Where a plug-in wing meets the foam body of a survey aircraft, a hard face is needed on the body. Two per aircraft, 6,000 a year; a part that serves left and right is welcome.

Datum: the wing's leading edge and chord line, x aft, y up, in mm.

- Wing section: chord 236, thickness 28.8 (27 before its trailing edge is thickened to 3.2), camber 7.3. The body's flat extends 11 beyond it, and 7 at the trailing edge.
- Main tube's sleeve: 18 across, at (66, 6.5). It is bonded here, reaches 2.8 into the part and brings 100 N upward.
- Rear tube: 8 across, at (150, 6.5). It sets the angle; its distance from the main tube may vary by 0.5 either way.
- Connector: the nose of the wing's plug, 24 x 7 at (108, 7), passes through into a socket. The socket's flange, 42 x 20, is trapped behind and must float 1 all round.
- Wing screw: M4 at (20, 4), pulling 200 N.
- Outdoors in strong sun.

Flat, with straight holes only, the plate can be turned over, so one mould makes both sides. ASA stands the sun. At 3 mm it is stiff enough to spread the screw's 200 N over the foam it is bonded to.

Its outline is the wing's section grown by 9 mm above, below and in front, which leaves a rim there and stays inside the body's flat.

The holes decide what locates what. The main sleeve fits closely, in 18.2 mm, and fixes the position; 100 N on 18 x 2.8 mm is 2 MPa. The rear tube's hole is a slot 8.5 mm high and 9.5 mm long, so it sets the angle but not the distance. The connector's window is 27 x 10 mm. That gives the plug's nose 1.5 mm on every side and 0.9 mm at its corners, and the socket's flange still overlaps by at least 4 mm when it floats right over. The corners miss the need: the socket floats to follow the nose, and a nose that is 1 mm out towards a corner strikes the window after 0.9. The window's corner radius must come down from 3 to 1.5 mm, which leaves the nose 1.5 mm there too. The screw has a free 5 mm hole.

The model, in OpenSCAD:

```openscad
// Root plate. Flat on z = 0, with x along the chord; the same on both sides.
// The centre sleeve locates it, and the rear joiner clocks it.

$fn = 96;

EDGE = 3.2;  // trailing edges, the least that the foam mould fills
GLUE = 0.1;  // bond line round what lies in the foam
CHORD = 236;
THICK = 27;
CAMBER = 7.3;
PLATE_T = 3;
PLATE_RIM = 9;
SPAR_Z = 6.5;
MAIN_Y = 66;
MAIN_D = 16;
REAR_Y = 150;
REAR_D = 8;
SLEEVE_WALL = 1;
REAR_FLOAT = 1;
SLEEVE_D = MAIN_D + 2 * SLEEVE_WALL;
LOCK_Y = 20;
LOCK_Z = 4;
PLUG_Y = 108;
PLUG_Z = 7;
PLUG_NOSE = [13, 24, 7];
SOCKET_FLOAT = 1;

SPLINE_STEPS = 16;  // facets between two points of the aerofoil


// Half the thickness at t, which runs from -1 over the top to 1 below.
function half_thick(t, thick, edge) =
    let (s = t * t)
    5 * thick * (0.2969 * abs(t) - 0.126 * s - 0.3516 * pow(s, 2) + 0.2843 * pow(s, 3) - 0.1036 * pow(s, 4))
    + edge / 2 * abs(t);

function aerofoil_at(t, nose, tail, thick, camber, edge) =
    let (s = t * t, q = pow(abs(t), 1.5))
    [nose + (tail - nose) * s, 4 * camber * q * (1 - q) - sign(t) * half_thick(t, thick, edge)];

// Points from the trailing edge over the top, round the nose and back.
function aerofoil(nose, tail, thick, camber = 0, grow = 0, edge = EDGE) = [
    for (k = [-10:10])
        let (
            t = k / 10,
            step = aerofoil_at(t + 1e-3, nose, tail, thick, camber, edge)
                 - aerofoil_at(t - 1e-3, nose, tail, thick, camber, edge),
            way = step / norm(step)
        )
        aerofoil_at(t, nose, tail, thick, camber, edge) + [way[1], -way[0]] * grow
];

// Slope at the first of four evenly spaced points, from the cubic through them.
function end_slope(a, b, c, d) = (-11 * a + 18 * b - 9 * c + 2 * d) / 6;

// Relaxes the inner slopes until the curvature is continuous.
function relax(p, m, rounds = 50) =
    rounds == 0 ? m : relax(p, [
        for (i = [0:len(p) - 1])
            i == 0 || i == len(p) - 1 ? m[i]
                : (3 * (p[i + 1] - p[i - 1]) - m[i - 1] - m[i + 1]) / 4
    ], rounds - 1);

// Cubic spline through the points.
function spline(p) =
    let (
        n = len(p) - 1,
        first = end_slope(p[0], p[1], p[2], p[3]),
        last = -end_slope(p[n], p[n - 1], p[n - 2], p[n - 3]),
        m = relax(p, [for (i = [0:n]) i == 0 ? first : i == n ? last : [0, 0]])
    )
    [
        for (i = [0:n - 1], k = [0:SPLINE_STEPS - 1])
            let (u = k / SPLINE_STEPS, v = 1 - u)
            p[i] * (1 + 2 * u) * v * v + m[i] * u * v * v
            + p[i + 1] * u * u * (3 - 2 * u) - m[i + 1] * u * u * v,
        p[n]
    ];


// For the main tube's sleeve, the rear tube and the nose of the wing's plug.
module root_holes(main_d, plug_play) {
    translate([MAIN_Y, SPAR_Z])
        circle(d = main_d);
    translate([REAR_Y, SPAR_Z])
        hull()
            for (x = [-1, 1])
                translate([x * REAR_FLOAT / 2, 0])
                    circle(d = REAR_D + 0.5);
    translate([PLUG_Y, PLUG_Z])
        offset(r = 2 * plug_play)
            square([PLUG_NOSE[1] - 2 * plug_play, PLUG_NOSE[2] - 2 * plug_play], center = true);
}

module plate() {
    linear_extrude(height = PLATE_T)
        difference() {
            polygon(spline(aerofoil(0, CHORD, THICK, CAMBER, PLATE_RIM)));
            root_holes(SLEEVE_D + 2 * GLUE, SOCKET_FLOAT + 0.5);
            translate([LOCK_Y, LOCK_Z])
                circle(r = 2.5);
        }
}

plate();
```
